Hold down a robot's battery so that it stays put even if the robot rolls over. The battery weighs 13 kg and is lifted out upwards for exchange. Datum: the centre of its underside.
- The battery is 240 mm wide, 290 mm long and 160 mm high.
- Beside it, the tray has level flanges 22 mm above the datum. Each has two M5 threads, 137 mm to the side and 14 mm forward and rearward.
- Two foam pads, 40 × 48 × 6 mm, go on top at 94 mm to either side. They work best squeezed to 4 mm, which also takes up the battery's tolerance.
- The power socket on top lies 105 mm rearward and must stay free.
- Twenty a year.

Upside down, the battery hangs on this part with 128 N. A single bridge of 2 mm steel, laser-cut, folded four times and zinc plated, goes over the top and is screwed to both flanges.

It is 50 mm wide, enough to cover the pads and far from the power socket. Inside it measures 242 mm, 1 mm clear on each side, and its top sits 4 mm above the battery, so tightening the screws squeezes the pads by about a third. The feet reach 147 mm out, with two 5.5 mm holes in each.

Each pad presses 28 mm inside the leg. Then 64 × 28 / (50 × 2² / 6) gives 54 MPa in the top, well below this steel's yield. Four screws free the battery.

CAD program (CadQuery, mm):

```python
"""Battery strap. y runs rearward and z up; the centre of the battery's underside, the brief's datum, lies at (0, 322, 115)."""

import cadquery as cq

CLEAR = {3: 3.4, 4: 4.5, 5: 5.5, 6: 6.6, 8: 9, 10: 11, 12: 13}  # ISO 273 clearance holes


def pairs(*points):
    """Each place with its twin across the centre line."""
    return [(side * x, y) for x, y in points for side in (1, -1)]


TUB_T = 3
COVER_T = 2
FLOOR_Z = 104
BATTERY, BATTERY_Y, BATTERY_PAD, STRAP_W = (240, 290, 160), 322, 6, 50
STRAP_GAP = 4
STRAP_SCREWS = pairs((137, BATTERY_Y - 14), (137, BATTERY_Y + 14))
FLOOR_TOP = FLOOR_Z + TUB_T
BATTERY_Z, CRADLE_H, CRADLE_X = FLOOR_TOP + COVER_T + BATTERY_PAD, 30, 147


def bend(body, spots, radius):
    """Round the edges along y that pass through the given places (x, z)."""
    def chosen(edge):
        c = edge.Center()
        return any(abs(c.x - x) < 0.01 and abs(c.z - z) < 0.01 for x, z in spots)

    return body.edges("|Y").filter(chosen).fillet(radius)


wall, foot, top = BATTERY[0] / 2 + 1 + COVER_T, FLOOR_TOP + CRADLE_H + COVER_T, BATTERY_Z + BATTERY[2] + STRAP_GAP + COVER_T
inner, under, ceiling = wall - COVER_T, foot - COVER_T, top - COVER_T

strap = (
    cq.Workplane("XZ", origin=(0, BATTERY_Y, 0))
    .polyline([
        (-CRADLE_X, foot), (-wall, foot), (-wall, top), (wall, top), (wall, foot), (CRADLE_X, foot),
        (CRADLE_X, under), (inner, under), (inner, ceiling), (-inner, ceiling), (-inner, under), (-CRADLE_X, under),
    ])
    .close()
    .extrude(STRAP_W / 2, both=True)
)

# bent to an inside radius of one thickness
strap = bend(strap, pairs((wall, foot), (inner, ceiling)), COVER_T)
strap = bend(strap, pairs((inner, under), (wall, top)), 2 * COVER_T)

holes = (
    cq.Workplane("XY", origin=(0, 0, foot))
    .pushPoints(STRAP_SCREWS)
    .circle(CLEAR[5] / 2)
    .extrude(-COVER_T)
)
result = strap.cut(holes)
```
